Hold down a sealed lead battery in a buoy's electronics box. It weighs 2.2 kg and must stay put in any attitude, even if the buoy is carried on its side or overturns: 22 N in any direction.

The battery stands on a flat plate and measures 151 (x) by 65 (y) by 94 mm (z). Counting from the middle of its foot:
- its live tabs stand on top at x = -64, y = ±23, each 14 by 7 mm;
- the plate has M4 threads at x = ±88 and ends at x = ±95;
- a fuse holder begins at y = 39;
- there is 150 mm of height.

Two foam pads of 30 by 30 mm, 6 mm thick when free, go on top of the battery at x = ±55 and work at 4.2 mm. The battery is changed every few years. 100 a year.

One folded piece can hold all five free sides. I cut a cross from 2 mm 5052 sheet by laser and give it six bends of 2 mm inner radius: the feet first, then the cheeks, then the legs.

The long band runs over the battery between its tabs. At 30 mm wide it stays 4.5 mm clear of each. Its legs pass the battery's ends with 0.5 mm of play and turn out into feet with 4.5 mm holes for the two M4 screws. The band's underside is 98.2 mm high, which leaves the pads their 4.2 mm.

Two short cheeks reach about 14 mm down the battery's long sides and stop it from sliding out sideways. They end at y = 35, short of the fuse holder.

Upside down, the weight alone would put 11 N through each pad on the band 21 mm from a leg, only 12 MPa. The pad's own squeeze is more: at 80 kPa, which is firm for such foam, 72 N on its 900 mm². The weight doesn't add to that, as the two pads still press the battery onto the plate with 144 - 22 = 122 N. The 72 N make at most 76 MPa, and 5052-H32 yields at about 160 MPa. Tumbling takes off the sharp edges.

CAD program (CadQuery, mm):

```python
"""Battery strap. A hat section over the battery's length, between its poles, with a cheek down each side."""

import cadquery as cq

PLATE_W = 190
BATTERY = (151, 65, 94)
STRAP_W, STRAP_T, STRAP_R, STRAP_SCREW = 30, 2, 2, 88
PAD_GAP = 4.2
CHEEK_W, CHEEK_H, CHEEK_HALF = 30, 20, BATTERY[1] / 2 + 0.5
STRAP_HALF, STRAP_H = BATTERY[0] / 2 + 0.5, BATTERY[2] + PAD_GAP
CLEAR = {3: 3.4, 4: 4.5, 5: 5.5, 6: 6.6, 8: 9}


def folded(outline, inner, outer):
    """The section of a strip that is symmetric about its middle, rounded at the inner and outer corners of its bends."""
    points = outline + [(-x, y) for x, y in reversed(outline)]
    section = cq.Sketch().polygon(points + points[:1])
    for corners, r in ((inner, STRAP_R), (outer, STRAP_R + STRAP_T)):
        for k in corners:
            x, y = outline[k]
            for side in (x, -x):
                corner = cq.selectors.NearestToPointSelector((side, y, 0))
                section = section.reset().vertices(corner).fillet(r)
    return section.reset()


inner, outer, toe, top = STRAP_HALF, STRAP_HALF + STRAP_T, PLATE_W / 2, STRAP_H + STRAP_T
hat = [(inner, STRAP_H), (inner, 0), (toe, 0), (toe, STRAP_T), (outer, STRAP_T), (outer, top)]
cheeks = [(CHEEK_HALF, STRAP_H), (CHEEK_HALF, top - CHEEK_H), (CHEEK_HALF + STRAP_T, top - CHEEK_H), (CHEEK_HALF + STRAP_T, top)]

part = cq.Workplane("XZ").placeSketch(folded(hat, (0, 4), (1, 5))).extrude(STRAP_W / 2, both=True)
part = part.union(cq.Workplane("YZ").placeSketch(folded(cheeks, (0,), (3,))).extrude(CHEEK_W / 2, both=True))
screws = cq.Workplane("XY").pushPoints([(-STRAP_SCREW, 0), (STRAP_SCREW, 0)]).circle(CLEAR[4] / 2).extrude(STRAP_T)

result = part.cut(screws)
```
